Where a robot's leads leave its turning waist, a rubber disc grips them. This plate presses on the disc from above and holds the gland to the turret.

x and y are from the bore's centre.
- The disc lies in a bore of 120, its top level with the turret's face, which runs out to 169 across. It is squeezed from 8 to 6.8 thick.
- Below it is a backing plate with four M4 threads on a 104 circle, the first at 60°.
- Leads of 16: (-12, 29), (16, 27), (29, -11). Leads of 8: (-30, 14), (31, 10), (16, -31). A bundle of 28: (-14, -14). The plate must not touch them.
- A motor's flange fills the corner where x is under -59 and y over 10.
- The gland must not turn in the bore as the leads twist.

Number a year: 150.

A flat piece with thirteen openings suits the laser, and at 150 a year it needs no tool. I take S235 of 4.76 mm, stiff enough to press the rubber evenly between four M4 screws.

The screws can't squeeze a disc of 8 mm sheet to 6.8 mm, though. It is cut 122 mm across, with holes 0.5 mm smaller than the leads, so it fills the bore, and rubber hardly loses volume. Pressed in, it is about 8.3 mm thick, 1.5 mm too much. So I ask the disc's designer for 6 mm sheet, cut to the same outline. That fills the bore at about 6.2 mm thick, and the screws' pull then presses it against the leads. The backing plate then sits 0.6 mm higher, and this plate keeps its shape. The gland must not be made until the disc has changed.

The round part is 118 mm across, so it covers the rubber inside the 120 mm bore. Two ears reach past the bore and rest on the turret's face, each with an M6 screw on a 146 mm circle. They stop the gland from turning and from sinking. They stand at 105° and 285°, which keeps them clear of the motor.

Each lead's hole is 3 mm wider than the lead, so only rubber grips it. The narrowest bridge between two holes is still 6 mm. The plate is tumbled to round its edges, because a lead may lean on them, and then powder-coated.

The model, in FreeCAD:

```python
"""Gland plate."""

import math

import FreeCAD as App
import Part
from FreeCAD import Vector

CLEAR = {3: 3.4, 4: 4.5, 5: 5.5, 6: 6.6, 8: 9, 10: 11, 12: 13.5, 16: 17.5, 20: 22}


class Ring:
    """A circle of screws."""

    def __init__(self, d, count, screw, start=0):
        self.d = d
        self.count = count
        self.screw = screw
        self.start = start


def polar(length, angle):
    return (length * math.cos(math.radians(angle)), length * math.sin(math.radians(angle)))


def around(ring):
    return [polar(ring.d / 2, ring.start + 360 * k / ring.count) for k in range(ring.count)]


WAIST_SEAL = (100, 120, 10)
GLAND_EARS = Ring(146, 2, 6, 105)
EAR_WIDTH = 18
BUNDLE_D = 28
GLAND_PLATE = 4.76
GLAND_PLATE_D = WAIST_SEAL[1] - 2
GLAND_ROOM = 3
GLAND_SCREWS = Ring(104, 4, 4, 60)
BUNDLE = (-14, -14)  # the place of the leads that run up the arm
LANES = {(1, "power"): (-12, 29), (1, "signal"): (-30, 14), (2, "power"): (16, 27), (2, "signal"): (31, 10), (3, "power"): (29, -11), (3, "signal"): (16, -31)}
LEAD = {"power": 16, "signal": 8}


def gland_plate_outline():
    """A disc with two round-ended ears."""
    r = GLAND_PLATE_D / 2
    w = EAR_WIDTH / 2
    c = GLAND_EARS.d / 2
    x = math.sqrt(r**2 - w**2)  # where the sides of the ears meet the disc
    edges = [
        Part.LineSegment(Vector(x, -w, 0), Vector(c, -w, 0)).toShape(),
        Part.Arc(Vector(c, -w, 0), Vector(c + w, 0, 0), Vector(c, w, 0)).toShape(),
        Part.LineSegment(Vector(c, w, 0), Vector(x, w, 0)).toShape(),
        Part.Arc(Vector(x, w, 0), Vector(0, r, 0), Vector(-x, w, 0)).toShape(),
        Part.LineSegment(Vector(-x, w, 0), Vector(-c, w, 0)).toShape(),
        Part.Arc(Vector(-c, w, 0), Vector(-c - w, 0, 0), Vector(-c, -w, 0)).toShape(),
        Part.LineSegment(Vector(-c, -w, 0), Vector(-x, -w, 0)).toShape(),
        Part.Arc(Vector(-x, -w, 0), Vector(0, -r, 0), Vector(x, -w, 0)).toShape(),
    ]
    outline = Part.Face(Part.Wire(edges))
    return outline.rotated(Vector(0, 0, 0), Vector(0, 0, 1), GLAND_EARS.start)


def hole(place, d):
    return Part.makeCylinder(d / 2, GLAND_PLATE + 2, Vector(place[0], place[1], -1))


holes = [hole(BUNDLE, BUNDLE_D + GLAND_ROOM)]
for (_, kind), lane in LANES.items():
    holes.append(hole(lane, LEAD[kind] + GLAND_ROOM))
for ring in (GLAND_SCREWS, GLAND_EARS):
    for place in around(ring):
        holes.append(hole(place, CLEAR[ring.screw]))

plate = gland_plate_outline().extrude(Vector(0, 0, GLAND_PLATE))
result = plate.cut(holes)
Part.show(result)
```
